- Holds a skateboard's axle and swings on its truck to steer.
- Datum: the axle's middle, z from pivot to axle, x toward the board's end.
- Axle: steel, 7.94 mm, with a knurled 8.2 x 60 mm middle. Washers 11.5 mm across bear 74.5 mm each side; nothing else may touch the bearings.
- Pivot cup: takes a 12.7 mm ball at z -44.5, widening 3 degrees a side.
- Kingpin, 9.53 mm: passes x -26.4, z -9.4, sloping 27.5 degrees to z, its road end toward +x. Elastic bushings, 24.5 mm across on the deck side and 24.1 mm on the road side, press there, 4.5 mm apart.
- On the road side a 21.9 mm washer and a 14.3 mm nut need room to tilt 27 degrees.
- Load: 1,500 N on the axle, 60 mm off centre, giving 1.45 kN sideways at ball and ring.
- Wet paving; 20,000 a year.

One piece has to join a long axle, a ball and a slanted ring, so it is cast: A356 in a gravity die, poured round the knurled axle, which then cannot turn or slide.

The body is deepest in the middle, where ball and ring load it, and thins toward the ends. The end faces are 12 mm across for the 11.5 mm washers and bevelled behind, clear of the bearings.

The stub takes 1.45 kN about 8.5 mm from the body: 12.3 N m, or 61 MPa on 12.7 mm. A 7 mm fillet eases the root. The ring is 40 mm across and 9.7 mm high, once the nut's hollow has trimmed its 11 mm, with a 4.5 mm web between 24.6 mm bushing seats. It is the most stressed place, estimated at 135 MPa, so the casting needs T6 treatment and a proof test.

The seats are slanted ovals that open along the die's pull. A hollow over the ring gives the washer and nut their room.

CAD program (FreeCAD, mm):

```python
"""Hanger."""

import math
import FreeCAD as App
import Part
from FreeCAD import Vector

TRUCK_H = 55
AXLE_X = 12
AXLE_D = 7.94
AXLE_L = 220
AXLE_WIRE, AXLE_KNURL = 8.2, 60  # the knurled middle stays at the wire's size
KINGPIN_TILT, PIVOT_SLOPE, RING_Z = 19.5, 45, 42  # steering geometry
ARM_L, ARM_LEAN = 44.5, 8  # from the axle to the pivot, which stands out ahead of it so that the bushings share the weight
BUSHING_EDGE = 1.5
BALL_R = 6.35
THROAT_R = 7
DRAFT = 3
HANGER_W, END_D, END_BEVEL = 149, 12, 25
BEAM_R, PIVOT_RIB_R, PIVOT_RIB_DROP = (8.5, 11.5), (5, 9), (4.5, 27)  # at the ends, in the middle
RING_RIB_R, RING_RIB_REACH, RING_RIB_SLOPE = 4.5, (10, 32), 19
PIVOT_FLARE = (1, 0.87, 0.6, 0.36, 0.2, 0.1, 0.04, 0.01, 0)  # at even steps from the middle to an end
RING_FLARE = (1, 1, 0.8, 0.42, 0.19, 0.09, 0.04, 0.01, 0)
RING_D, RING_H, RING_EDGE_R, RING_WEB, RING_HOLE, BUSHING_SEAT_D = 40, 11, 5, 4.5, 12.5, 24.6
SCOOP_FLOOR, SCOOP_R, SCOOP_W, SCOOP_FLARE, SCOOP_ROOT_R = 4.2, 12.8, 42, 15, 4  # room for the washer and the nut at full lean


def tan(degrees):
    return math.tan(math.radians(degrees))


ON_AXLE = App.Placement(Vector(AXLE_X, 0, TRUCK_H), App.Rotation(Vector(0, 1, 0), -ARM_LEAN))
ON_PIVOT = ON_AXLE * App.Placement(Vector(0, 0, -ARM_L), App.Rotation())  # the centre of the stub's round tip
PIVOT_X, _, PIVOT_Z = ON_PIVOT.Base
RING_X = PIVOT_X - (RING_Z - PIVOT_Z) / tan(PIVOT_SLOPE)
ON_KINGPIN = App.Placement(Vector(RING_X, 0, RING_Z), App.Rotation(Vector(0, 1, 0), KINGPIN_TILT))  # the middle of the hanger's ring


def thimble(radius, height):
    """A ball about the origin that runs into a drafted cone, which widens upward."""
    def on_ball(degrees):
        return Vector(radius * math.cos(math.radians(degrees)), 0, radius * math.sin(math.radians(degrees)))

    tip, rim = Vector(0, 0, -radius), on_ball(-DRAFT)
    top = Vector(rim.x + (height - rim.z) * tan(DRAFT), 0, height)
    arc = Part.Arc(tip, on_ball(-(90 + DRAFT) / 2), rim).toShape()
    sides = Part.makePolygon([rim, top, Vector(0, 0, height), tip])
    profile = Part.Face(Part.Wire([arc] + sides.Edges))
    return profile.revolve(Vector(0, 0, 0), Vector(0, 0, 1), 360)


def turned(vector, angle):
    """The unit vector that lies clockwise of a vector by an angle in radians."""
    heading = math.atan2(vector.y, vector.x) - angle
    return Vector(math.cos(heading), math.sin(heading), 0)


def belt(circles):
    """Draws the outline round circles (centre, radius), anticlockwise; a negative radius is a hollow."""
    following = circles[1:] + circles[:1]
    runs = []
    for (a, ra), (b, rb) in zip(circles, following):
        out = turned(b - a, math.acos((ra - rb) / (b - a).Length))
        runs.append((a + out * ra, b + out * rb))
    outline = []
    for (centre, radius), (p, q), (r, _) in zip(following, runs, runs[1:] + runs[:1]):
        middle = centre + turned(r - q, math.pi / 2) * radius
        outline += [Part.LineSegment(p, q).toShape(), Part.Arc(q, middle, r).toShape()]
    return Part.Wire(outline)


def hanger_section(y, step):
    def grown(sizes, flare):
        return sizes[0] + (sizes[1] - sizes[0]) * flare[step]

    reach, pivot_r = grown(RING_RIB_REACH, RING_FLARE), grown(PIVOT_RIB_R, PIVOT_FLARE)
    ring_rib = Vector(RING_RIB_R - reach, (END_D / 2 - reach) * tan(RING_RIB_SLOPE), 0)
    pivot_rib = Vector(0, -grown(PIVOT_RIB_DROP, PIVOT_FLARE), 0)
    span = pivot_rib - ring_rib
    valley_r = 0.7 * span.Length
    a, b = RING_RIB_R + valley_r + 0.1, pivot_r + valley_r + 0.1  # the valley lies just clear of both ribs
    valley = ring_rib + turned(span, math.acos((a * a + span.Length**2 - b * b) / (2 * a * span.Length))) * a
    section = belt([(Vector(0, 0, 0), grown(BEAM_R, PIVOT_FLARE)), (ring_rib, RING_RIB_R), (valley, -valley_r), (pivot_rib, pivot_r)])
    section.Placement = App.Placement(Vector(0, y, 0), App.Rotation(Vector(1, 0, 0), 90))
    return section


RING = ON_AXLE.inverse() * ON_KINGPIN
DIE_SLANT = tan(KINGPIN_TILT + ARM_LEAN + DRAFT)  # the die opens along the arm, aslant to the ring


def bushing_seat(way):
    """The seat on the road side (1) or the deck side (-1) of the ring: snug at its sides, where it centres the hanger."""
    floor, seat_r = RING_WEB / 2, BUSHING_SEAT_D / 2
    rise = RING_H / 2
    slant, draft = rise * DIE_SLANT / 2, rise * tan(DRAFT)
    root = Part.Ellipse(Vector(0, 0, way * floor), seat_r, seat_r)
    mouth = Part.Ellipse(Vector(-way * slant, 0, way * (floor + rise)), seat_r + slant + draft, seat_r + draft)
    seat = Part.makeLoft([Part.Wire(root.toShape()), Part.Wire(mouth.toShape())], True)
    bottom = min(seat.Faces, key=lambda face: abs(face.CenterOfMass.z))
    seat = seat.makeFillet(BUSHING_EDGE, bottom.Edges)
    hole = Part.makeCone(RING_HOLE / 2, RING_HOLE / 2 + floor * DIE_SLANT, floor, Vector(0, 0, 0), Vector(0, 0, way))
    return seat.fuse(hole)


def scoop():
    """The hollow over the ring, in which the small washer and the nut swing from side to side."""
    outlines = []
    for rise in (0, RING_D):
        x = 2 * (SCOOP_R - RING_D)
        y = SCOOP_W / 2 + rise * tan(SCOOP_FLARE) - SCOOP_R
        z = SCOOP_FLOOR + rise
        corners = [Vector(0, -y, z), Vector(0, y, z), Vector(x, y, z), Vector(x, -y, z)]
        outlines.append(belt([(corner, SCOOP_R) for corner in corners]))
    hollow = Part.makeLoft(outlines, True)
    bottom = min(hollow.Faces, key=lambda face: face.CenterOfMass.z)
    return hollow.makeFillet(SCOOP_ROOT_R, bottom.Edges)


# Cast round the knurled axle
steps = len(PIVOT_FLARE) - 1
pitch = (HANGER_W / 2 + 1) / steps
sections = [hanger_section(k * pitch, abs(k)) for k in range(steps, -steps - 1, -1)]
hanger = Part.makeLoft(sections, True, False, False, 8)

# the ends are bevelled, so that they bear on the speed washers only
end = [(0, HANGER_W / 2), (END_D / 2, HANGER_W / 2), (END_D / 2 + TRUCK_H, HANGER_W / 2 - TRUCK_H * tan(END_BEVEL))]
points = [Vector(r, -y, 0) for r, y in end] + [Vector(r, y, 0) for r, y in end[::-1]]
profile = Part.Face(Part.makePolygon(points + points[:1]))
hanger = hanger.common(profile.revolve(Vector(0, 0, 0), Vector(0, 1, 0), 360))

# the throat, where the pivot's stub leaves the beam
hanger = hanger.fuse(thimble(BALL_R, ARM_L / 2).translated(Vector(0, 0, -ARM_L)))
around_throat = App.BoundBox(-10, -10, -ARM_L, 10, 10, -ARM_L / 2)
hanger = hanger.makeFillet(THROAT_R, [edge for edge in hanger.Edges if around_throat.isInside(edge.BoundBox)])

ring = Part.makeCylinder(RING_D / 2, RING_H, Vector(0, 0, -RING_H / 2))
ring = ring.makeFillet(RING_EDGE_R, [edge for edge in ring.Edges if isinstance(edge.Curve, Part.Circle)])
ring.Placement = RING
hanger = hanger.fuse(ring)
for hollow in (scoop(), bushing_seat(1), bushing_seat(-1)):
    hollow.Placement = RING
    hanger = hanger.cut(hollow)

# The knurl in the middle, which keys the axle into the casting, is drawn plain
hanger = hanger.cut(Part.makeCylinder(AXLE_D / 2, AXLE_L, Vector(0, -AXLE_L / 2, 0), Vector(0, 1, 0)))
hanger = hanger.cut(Part.makeCylinder(AXLE_WIRE / 2, AXLE_KNURL, Vector(0, -AXLE_KNURL / 2, 0), Vector(0, 1, 0)))

result = hanger
Part.show(result)
```
